A single button starts and stops a household cleaning robot, and must glow from two small lamps on the circuit board below it. Measured up from the board's top face on the switch's axis, a 6 × 6 mm switch has a plunger of Ø3.5 mm ending at 8.5 mm. It makes at 0.4 mm of travel under 5 N and bottoms at 1.2 mm, which a hard push must never reach. The deck above has a round-ended opening of 32.6 × 16.6 mm with its underside at 7.9 mm and its top at about 10.4 mm. The board is backed from below 15.5 mm to each side of the axis, along the opening. The yearly need is 100,000.

The lamps decide the material: tinted, translucent polycarbonate, injection moulded with a hollow underside, so that light spreads through a top skin of 1.5 mm.

The button rests on the plunger through a small cross rib, inside a socket that keeps it centred. It stands about 2 mm above the deck, where a finger finds it. A flange of 35 × 19 mm lies 0.5 mm below the deck's underside. It only stops the button from falling out, and doesn't preload the switch.

Two legs at the ends reach down to 0.8 mm above the board. Pressed in the middle, the switch has made by then and still has 0.4 mm in hand, so a hard push goes into the backed board and not into the switch. The legs stand at the ends of the oval, where they also limit tilt when someone presses off centre. Such a press has its price: the far end of the flange rises 0.5 mm to the deck and the near leg lands with the plunger only (0.8 × 17.5 − 0.5 × 15.5) / 33 = 0.19 mm down, before the switch makes. The button then levers about that leg, and 8 mm off the axis the switch takes 5 × 15.5 / (15.5 − 8) = 10 N, at 12 mm 22 N. So the button wants a press in the middle, which the ring sunk in its top marks.

CAD program (CadQuery, mm):

```python
"""Button. It rests on the switch's plunger, and its flange only keeps it in. Two legs land on the board before the switch runs out of stroke.
The switch's axis is x = y = 0; z counts from the floor under the robot, so the board's top face is at z = 55."""

import math
import cadquery as cq

DRAFT = 1
INSIDE_R = 0.7
BODY_R = 125
BUTTON_SIZE, BUTTON_TOP, BUTTON_BEVEL, BUTTON_RING_D = (32, 16), 67.5, 1, 8
BUTTON_FOOT_Z, BUTTON_SEAT_Z, BUTTON_PLAY, BUTTON_TRAVEL = 61.2, 62.9, 0.5, 0.8
BUTTON_WALL = 1.3
BUTTON_LEG_HALF = 2.5
BOARD_TOP = 55
PLUNGER_D = 3.5
SWITCH_HEIGHT = 8.5


def level(z):
    return cq.Workplane("XY", origin=(0, 0, z))


def turned(profile):
    """The solid of revolution about z of a profile of (r, z) points."""
    return cq.Workplane("XZ").polyline(profile).close().revolve(360, (0, 0), (0, 1))


def bore(d, z0, z1, lead, lean=0):
    """A cored hole from its mouth at z0 to z1, with a lead-in; it narrows by lean degrees a side."""
    way, end = math.copysign(lead, z1 - z0), d / 2 - abs(z1 - z0) * math.tan(math.radians(lean))
    return turned([(0, z0), (d / 2 + lead, z0), (d / 2, z0 + way), (end, z1), (0, z1)])


def button_plan(z, grow=0):
    return level(z).slot2D(BUTTON_SIZE[0] + 2 * grow, BUTTON_SIZE[1] + 2 * grow)


foot, flange_top, plunger_top, ceiling = BUTTON_FOOT_Z, BUTTON_SEAT_Z - BUTTON_PLAY, BOARD_TOP + SWITCH_HEIGHT, BUTTON_TOP - 1.5

cap = button_plan(flange_top).extrude(BUTTON_TOP - flange_top, taper=2).faces(">Z").edges().chamfer(BUTTON_BEVEL)

ring_depth = 0.3
ring_in, ring_out = (BUTTON_RING_D - 1) / 2, (BUTTON_RING_D + 0.6) / 2
ring_lean = ring_depth * math.tan(math.radians(20))
ring = turned([
    (ring_in, BUTTON_TOP),
    (ring_out, BUTTON_TOP),
    (ring_out - ring_lean, BUTTON_TOP - ring_depth),
    (ring_in + ring_lean, BUTTON_TOP - ring_depth),
])

flange = button_plan(foot, 1.5).extrude(flange_top - foot)
inside = button_plan(foot, -BUTTON_WALL).extrude(ceiling - foot, taper=2).faces(">Z").edges().fillet(INSIDE_R)

leg_drop = BOARD_TOP + BUTTON_TRAVEL - foot
legs = (
    button_plan(foot, 0.3).extrude(leg_drop, taper=DRAFT)
    .cut(button_plan(foot, -BUTTON_WALL).extrude(leg_drop, taper=-DRAFT))
    .intersect(level(foot).rect(2 * BODY_R, 2 * BUTTON_LEG_HALF).extrude(leg_drop, taper=DRAFT))
)

socket_z = plunger_top - 1.8
socket = level(ceiling + 0.4).circle((PLUNGER_D + 2.9) / 2).extrude(socket_z - ceiling - 0.4, taper=DRAFT)
rib = level(plunger_top).rect(PLUNGER_D + 1.2, 1.1).extrude(ceiling + 0.4 - plunger_top)

result = (
    cap.cut(ring)
    .union(flange)
    .cut(inside)
    .union(legs)
    .union(socket)
    .cut(bore(PLUNGER_D + 0.6, socket_z, ceiling, lead=0.2, lean=DRAFT))
    .union(rib)
)
```
